A steel piston, 5.85 mm across, runs in a hard anodised 6 H8 bore and is pushed sideways by its rack with 7 N, always toward the same side. The air's thrust, up to 20 N, acts along the piston's axis, but the rack takes it off 2 mm to the side, which tips the piston as well. Design the ring that guides it. Two are fitted per piston, each in a groove with a 5 mm floor and 1.1 mm width, 15.9 mm apart. The load moves up to 3.2 mm either way from the middle between them.

The steel must never touch the bore. Play should be as small as will still run freely, since it shows up as backlash at the output. The ring has to go on over the piston's end. Speed is up to 55 mm/s, greased at assembly only, 0 to 60 °C. Quantity: 6,000 a year.

Acetal slides well on an anodised bore with little grease. At the end of travel one ring takes 7 x (7.95 + 3.2)/15.9 = 4.9 N from the side push and 20 x 2/15.9 = 2.5 N from the tipping. The sum of 7.4 N over 6 x 1 mm is under 1.3 MPa, so a 1 mm wide ring is enough. It also leaves 0.1 mm of freedom in the groove.

The outside is 5.97, which gives 0.03 mm of play in the bore, and the bore of the ring is 5 to sit on the groove's floor. The wall of 0.485 then stands 0.06 mm proud of the steel. Because that wall sets the running play directly, I turn the ring from rod instead of moulding it.

A 1 mm slit lets it spring over the piston's end. The heavy load always comes on one side, so the slit is turned to the other. At the end of travel the tipping leaves the second ring with 2.5 - 2.1 = 0.4 N on its slit side, which the wall beside the slit carries easily.

CAD program (OpenSCAD, mm):

```openscad
// Wear ring.

$fn = 96;

WEAR_GROOVE_D = 5;
// the slit faces the teeth, away from the side load
WEAR_D = 5.97;
WEAR_W = 1;
WEAR_SLIT = 1;

eps = 0.01;

module ring() {
    linear_extrude(height = WEAR_W, center = true)
        difference() {
            circle(d = WEAR_D);
            circle(d = WEAR_GROOVE_D);
            translate([0, -WEAR_SLIT / 2])
                square([WEAR_D / 2 + eps, WEAR_SLIT]);
        }
}

ring();
```
